- Joins one swivel castor to the corner between two upright steel plates of a robot's chassis.
- Datum: the castor's swivel axis, and the top of its mounting plate as z 0.
- Chassis faces: a rib at x -93.6 and a wall at y -80.2, both running past this height.
- Castor: plate 77 x 67 x 2.5, four 8.4 holes at 61.5 x 51.5. Its screws are M8 x 12, put in from below. The wheel trails the axis by 30 mm and swivels all round.
- A cover is fitted past the outside, so stay within x 55 and y 53.
- Load: up to 1,100 N upward at the wheel, half the loaded robot.
- All four corners, two of them mirrored. 160 a year.

This is a shelf held on two edges, and the wall's edge alone should be able to carry it. With the wheel swivelled outward the lever is 80.2 + 30 = 110 mm, so the moment is 121 N m. Over an edge 137.6 mm long, 9.53 mm plate sees 58 MPa. At 4.76 mm it would see 233 MPa, practically the yield point of S235.

The thickness also serves the screws. Of 12 mm, 2.5 lie in the castor's plate and 9.5 in the thread, so they end flush and need no nuts.

The piece is a laser-cut rectangle of 137.6 x 120.2 mm, welded to wall and rib. It reaches 44 and 40 mm past the axis, just beyond the castor's own plate. With through threads and no top or bottom, one shape turned over fits every corner.

The model, in FreeCAD:

```python
"""Castor plate. Its origin lies on the swivel axis, halfway through the thickness: the brief's z 0 is the underside, here at z -4.765."""

import FreeCAD as App
import Part
from FreeCAD import Vector

WALL = 4.76
HEAVY = 9.53
WALL_Y = 140
RIB_X = 172
CASTOR_X = 268
CASTOR_Y = 225
CASTOR_HOLES = (61.5, 51.5)
BOTH = (-1, 1)


def tap(spots, size, depth):
    """A thread through a wall."""
    return [Part.makeCylinder(size / 2, depth + 1, s - Vector(0, 0, 0.5)) for s in spots]


CASTOR_SCREWS = [Vector(a * CASTOR_HOLES[0] / 2, b * CASTOR_HOLES[1] / 2, -HEAVY / 2) for a in BOTH for b in BOTH]

inner_x, inner_y = RIB_X + WALL / 2 - CASTOR_X, WALL_Y + WALL - CASTOR_Y
plate = Part.makeBox(44 - inner_x, 40 - inner_y, HEAVY, Vector(inner_x, inner_y, -HEAVY / 2))
corner = [e for e in plate.Edges if e.CenterOfMass.distanceToPoint(Vector(44, 40, 0)) < 0.01]
plate = plate.makeFillet(8, corner)
plate = plate.cut(tap(CASTOR_SCREWS, 8, HEAVY))

result = plate
Part.show(result)
```
